The front of a welded control cabinet needs a frame all round, on which the door seals. The sides of that frame exist; this part completes it at top and bottom.

- Cabinet: 944 mm wide and 1,200 mm high outside, in 2 mm steel sheet. Floor and roof are flat plates within that height.
- The side frames are folded from the shell, 30 mm wide and 2 mm thick, flush with the front.
- A 15 mm square bar will be welded on the front, its outer edge 13 mm from the cabinet's edge. The door's seal presses on it.
- A mounting plate, 850 x 1,100 mm, must still go in through the opening.
- IP54. 40 a year.

This part bridges the gap between the two side frames: 944 - 2 x 30 = 884 mm. A flat strip does it, laser-cut from the same 2 mm DC01, so that all four sides lie flush and the square bar finds a level seat.

The strip is 28 mm high. With the 2 mm floor or roof plate along its outer edge it makes 30 mm, as wide as the side frames. The square bar covers 13 to 28 mm from the cabinet's edge, so the strip supports it fully and leaves 2 mm for a weld.

The opening stays 1,140 mm high, enough for the 1,100 mm mounting plate. Keeping the strip separate leaves floor and roof as flat plates that need no folding. It has no holes, so nothing here needs sealing but the welds.

The part in CadQuery (millimetres):

```python
"""Cabinet lip."""

import cadquery as cq

FRAME_W = 1530
COLUMN_W = 290
WINDOW_W = FRAME_W - 2 * COLUMN_W
SHEET = 2
SHIM = (40, 3)  # size and thickness; the cabinet stands between two columns, with shims so thick on each side
CABINET_W = WINDOW_W - 2 * SHIM[1]
CABINET_LIP = 30

result = cq.Workplane("XY").rect(CABINET_W - 2 * CABINET_LIP, CABINET_LIP - SHEET).extrude(SHEET)
```
